Wanted: the moving iron of a ring-shaped 12 V solenoid that engages a differential lock.

Zero is the floor of the pocket in the solenoid's front; plus is toward its back.
- The pocket is 76 mm across and reaches up to 2.9.
- A fixed pole with a 75.4 mm bore surrounds the iron from 4.0 to 10.5.
- At rest the iron lies against a stop at 10.5. It then moves 3 mm toward the pocket's floor, where the lock itself stops it. The solenoid floats 0.3 mm each way, and the iron must never reach the floor first.
- It is carried by a non-magnetic guide ring with a seat 61.6 mm across, which is pressed in and takes the push.
- The pull has to be at least 37 N at 11 V and 120 °C.

It works in gear oil. 60,000 a year.

Pull depends on easy flux and small gaps. I use soft iron powder without carbon, sintered and then sized inside and outside. For a plain ring in this number, that leaves almost no waste.

The outside is 75.0 mm, which leaves 0.2 mm to the pole all round. The flux crosses there without helping the pull, so the gap should be small, but touching would cause drag. In the pocket the gap is 0.5 mm.

Length follows from the travel: 10.5 less 3 mm of stroke, less 0.6 mm for the float both ways, is 6.9 mm. The lock is then home before the iron can meet the floor.

The bore is 61.54 mm, 0.06 less than the guide ring's seat, so it grips by pressing. Whether the pull reaches 37 N in a hot coil is an estimate that a test must confirm.

CAD program (CadQuery, mm):

```python
"""Plunger. Z = 0 is its front face, which at rest lies 3.6 mm from the pocket's floor; plus is toward the solenoid's back.
The places among the constants count from 63 mm in front of that floor."""

import cadquery as cq

TIGHT = 0.015
DOG_H = 2
DOG_GAP = 1
STROKE = DOG_H + DOG_GAP
COIL_FRONT = 61.5
COIL_BACK = 73.5
COIL_WALL = 2.5
COIL_FLOOR, FLOAT = COIL_FRONT + COIL_WALL, 0.3  # the solenoid floats so far each way
SLIDE_SEAT = 30.8
PLUNGER_R = 37.5
POCKET_FLOOR = COIL_FLOOR - 1
PLUNGER_FRONT, PLUNGER_BACK = POCKET_FLOOR + STROKE + 2 * FLOAT, COIL_BACK  # the lock is home before the plunger is


def flat_ring(inner, outer, thickness):
    return cq.Workplane("XY").circle(outer).circle(inner).extrude(thickness)


PLUNGER = (SLIDE_SEAT - 2 * TIGHT, PLUNGER_R, PLUNGER_BACK - PLUNGER_FRONT)

result = flat_ring(*PLUNGER)
```
